After winding, each slot of a motor's core still has a 2.2 mm wide opening toward the magnets that turn outside it. This part closes it, so that no wire can work its way out and touch the iron's edge or the rotor. It is pushed in from one end, along the slot.

Radii are from the motor's axis. The coils' outer corners, beside the middle of the slot, reach 58.61, and the slot's film lining has two lips whose inner faces lie at 59.25, one on each side of the opening. The space between is about 7.2 mm wide at radius 58.7. Lining and end insulators make the slot 36.85 mm long. The winding runs at 230 V and gets varnished afterwards. There are 27 slots in a motor, so 21,600 pieces a year.

There is 0.64 mm between the coils' corners and the lips, and the strip has to slide the full length of the slot without catching on wire. I take PET 0.5 mm thick, which leaves 0.14 mm of play for that but is stiff enough to push.

It is 7 mm wide in a space of about 7.2 mm, so it reaches 2.4 mm under the lip on each side of the opening and can't slip out through it. The length equals the lining's, 36.85 mm, so the slot is shut to its ends. The two leading corners are cut off by 0.5 mm to find the way in.

A flat shape like this comes off a steel-rule die in one stroke. At 21,600 a year that cheap tool is enough. The varnish holds the strip in the end.

CAD program (FreeCAD, mm):

```python
"""Slot wedge. Slides in under the liner's lips and shuts the slot. Its leading corners are cut off.

Drawn lying flat, with its leading end at x = 0, not at its radius from the motor's axis.
"""

import FreeCAD as App
import Part
from FreeCAD import Vector

EDGE = 0.5                  # edge break and lead-in
SHEET_T, SHEETS = 0.35, 91
STACK_L = SHEETS * SHEET_T
CREEPAGE = 2.5              # basic insulation at 230 V: the least way from winding to earth, through air or along a surface
LINER_L = STACK_L + 2 * CREEPAGE
WEDGE_T, WEDGE_W = 0.5, 7

outline = Part.makePolygon([
    Vector(0, -WEDGE_W / 2 + EDGE, 0),
    Vector(EDGE, -WEDGE_W / 2, 0),
    Vector(LINER_L, -WEDGE_W / 2, 0),
    Vector(LINER_L, WEDGE_W / 2, 0),
    Vector(EDGE, WEDGE_W / 2, 0),
    Vector(0, WEDGE_W / 2 - EDGE, 0),
    Vector(0, -WEDGE_W / 2 + EDGE, 0),
])
wedge = Part.Face(outline).extrude(Vector(0, 0, WEDGE_T))

result = wedge
Part.show(result)
```
